On the free side of a servo, a ring with a 10.6 mm bore turns at up to 57 rpm and needs something fixed to run on, which also lets a lead of three 1.6 mm wires out through its middle. Measured on the ring's axis from the case's back face, inward positive, the ring's bore runs from −0.9 to 1.5 mm below an 11.8 mm counterbore open at −2 mm, a bracket fits over a 7.9 mm hub that ends at −3 mm, and the case offers a flatted socket 10.5 mm across from 1.8 to 2.6 mm, flat 4.56 mm off the axis, with a pilot for a 1.7 mm screw, head 3.2 mm, 1.45 mm off the axis toward the flat. In the socket's floor, on the side away from the flat, a way for the lead 5.2 mm wide ends 0.4 mm short of the axis. The side load is up to 14 N. The lead already has its plugs on; 100,000 caps a year.

Bearing and cable guide are one moulded sleeve. Acetal suits it because the ring slides on it dry. The pressure is low: 14 / (10.4 × 2.4) = 0.6 MPa.

The barrel is 10.38 mm across, for 0.22 mm of play, and an 11.5 mm flange keeps the ring on. The bore is 6.3 mm, which leaves 0.8 mm of wall in the hub. A central screw would block the lead, so the screw stands off centre on a floor that covers about half of the bore; its head just fits inside. The wires enter through the open half, over an edge rounded to 1.6 mm.

A plug cannot pass the bore. A slit 1.4 mm wide runs the full length instead, and the 1.6 mm wires are pressed in one by one and stay in. A flat on the barrel's end fits the socket and stops the sleeve from turning with the ring.

The model, in build123d:

```python
"""Idler cap."""

from typing import NamedTuple
from build123d import *

LEAD_IN = 0.3


class Screw(NamedTuple):
    d: float
    length: float
    head_d: float
    head_h: float
    pilot: float
    clearance: float


BOARD_SCREW = Screw(1.7, 5, 3.2, 1.4, 1.45, 1.9)
IDLER_SCREW = BOARD_SCREW._replace(length=6)
DISC_PROUD = 2
RECESS_DEPTH = 1.8
IDLER_HUB_D, IDLER_HUB_PROUD = 7.9, 3
IDLER_BORE, CAP_FLANGE_D, CAP_FLANGE_T = 10.6, 11.5, 1
CAP_BORE, CAP_END, CAP_BELL_R, CAP_SLIT, CAP_SLIT_ANGLE, SPIGOT_FLAT = 6.3, 2.6, 1.6, 1.4, -35, 4.5
IDLER_SCREW_OFF, IDLER_SEAT = 1.45, 1  # off centre, on a floor across half of the cap
IDLER_PLAY = 0.22
END_PLAY = 0.1  # the flat starts this far outside the socket's mouth
CABLE_WAY_END = 0.4


def level(z):
    return Plane.XY.offset(z)


def round_sketch(z, d, *points):
    with BuildSketch(level(z)) as sketch:
        with Locations(*(points or [(0, 0)])):
            Circle(d / 2)
    return sketch.sketch


def half_section(*points):
    """A profile of (radius, z) points, to be revolved about z."""
    with BuildSketch(Plane.XZ) as sketch:
        Polygon(*points, align=None)
    return sketch.sketch


bore, hub, flange, barrel = CAP_BORE / 2, IDLER_HUB_D / 2, CAP_FLANGE_D / 2, (IDLER_BORE - IDLER_PLAY) / 2
top, shoulder = -IDLER_HUB_PROUD, CAP_FLANGE_T - DISC_PROUD
with BuildPart() as cap:
    revolve(half_section((bore, top), (hub - 0.2, top), (hub, top + 0.2), (hub, -DISC_PROUD), (flange, -DISC_PROUD), (flange, shoulder),
                         (barrel, shoulder), (barrel, CAP_END - LEAD_IN), (barrel - LEAD_IN, CAP_END), (bore, CAP_END)), Axis.Z)
    fillet(cap.edges().group_by(Axis.Z)[-1].sort_by(SortBy.LENGTH)[0], CAP_BELL_R)
    fillet(cap.edges().group_by(Axis.Z)[0].sort_by(SortBy.LENGTH)[0], LEAD_IN)
    # The screw's floor, the flat that clocks it, and the slit
    with BuildSketch(level(IDLER_SEAT)):
        Circle(barrel - LEAD_IN - 0.1)
        with Locations((0, -CABLE_WAY_END)):
            Rectangle(IDLER_BORE, IDLER_BORE, align=(Align.CENTER, Align.MAX), mode=Mode.SUBTRACT)
    extrude(amount=CAP_END - IDLER_SEAT)
    extrude(round_sketch(IDLER_SEAT, IDLER_SCREW.clearance, (0, IDLER_SCREW_OFF)), CAP_END, mode=Mode.SUBTRACT)
    with Locations((0, SPIGOT_FLAT, RECESS_DEPTH - END_PLAY)):
        Box(IDLER_BORE, IDLER_BORE, CAP_END, align=(Align.CENTER, Align.MIN, Align.MIN), mode=Mode.SUBTRACT)
    with BuildSketch(level(top)):
        with PolarLocations(barrel, 1, CAP_SLIT_ANGLE):
            Rectangle(2 * (barrel - bore + LEAD_IN), CAP_SLIT)
    extrude(amount=CAP_END - top, mode=Mode.SUBTRACT)

result = cap.part
```
